- Covers the middle of a gripper's front face, over a moving cam. During assembly it also keeps cam and jaws in while the piston is pushed on from behind.
- Lies in a round 31 H8 recess, 1 mm deep, and must not stand proud of the face.
- Below the face, at their highest: cam at 1.5 mm, inner ends of the jaws at 1.4 mm.
- Three jaws, 120° apart, stand up through it. Each is 8 mm wide, and its upright part starts 10 mm from the centre when closed and moves 4 mm outward.
- Three M3 countersunk screws on a 22 mm circle, midway between the jaws. Heads 5.2 to 5.5 mm across, 90°. Their threads in the body are countersunk to 4.5 mm at 90°.
- No working load. Handled often, dry indoor air. 2,000 a year.

With no working load, the plate only has to stay flat, clean and out of the way. Sheet of 1 mm does that and leaves 0.4 mm above the jaws and 0.5 mm above the cam. Stainless 304 needs no coating. The outline is laser cut, which needs no tool at this volume.

It is 30.6 mm across, so it drops into the recess without fitting. The three notches are 8.6 mm wide, 0.3 mm clear of each jaw's sides, and start 8.5 mm from the centre, 1.5 mm short of a closed jaw.

An M3 countersunk head is deeper than the sheet. The holes are therefore 4.5 mm, opened to 6.3 mm at 90°, and the lower part of the cone passes through into a countersink in the body. The head has a straight rim above its cone and may be 1.65 mm deep, which takes a countersink of 3 + 2 × 1.65 = 6.3 mm: the deepest head is then flush. In one of 5.9 mm, though wider than any head, it could stand 0.2 mm proud of the face. Where the cone leaves the sheet it is 4.3 mm across, and clears the body's countersink.

The model, in FreeCAD:

```python
"""Centre plate, drawn from its underside up: the gripper's face is at z = 1."""

import FreeCAD as App
import Part
from FreeCAD import Vector

JAWS = 3
BETWEEN = 180 / JAWS                        # screws stand midway between the jaws
PLATE_D, PLATE_T = 31, 1                    # H8 recess
SCREW_PCD = 22
PLATE_PLAY, NOTCH_W, NOTCH_R, NOTCH_CORNER = 0.4, 8.6, 8.5, 0.3
PLATE_HOLE_D, PLATE_SINK_D = 4.5, 6.3       # sinks an M3 head of the full 1.65 depth, rim and all


def polar(shape, start=0):
    return [shape.rotated(Vector(0, 0, 0), Vector(0, 0, 1), start + i * 360 / JAWS)
            for i in range(JAWS)]


plate = Part.makeCylinder((PLATE_D - PLATE_PLAY) / 2, PLATE_T)
notch = Part.makeBox(PLATE_D, NOTCH_W, PLATE_T, Vector(NOTCH_R, -NOTCH_W / 2, 0))
for tool in polar(notch):
    plate = plate.cut(tool)

upright = [e for e in plate.Edges if e.BoundBox.ZLength > PLATE_T / 2]
plate = plate.makeFillet(NOTCH_CORNER, upright)

# 90 degree countersink: the radius shrinks by as much as the depth grows
screw = Vector(SCREW_PCD / 2, 0, 0)
hole = Part.makeCylinder(PLATE_HOLE_D / 2, PLATE_T, screw)
sink = Part.makeCone(PLATE_SINK_D / 2 - PLATE_T, PLATE_SINK_D / 2, PLATE_T, screw)
for tool in polar(hole, BETWEEN) + polar(sink, BETWEEN):
    plate = plate.cut(tool)

result = plate
Part.show(result)
```
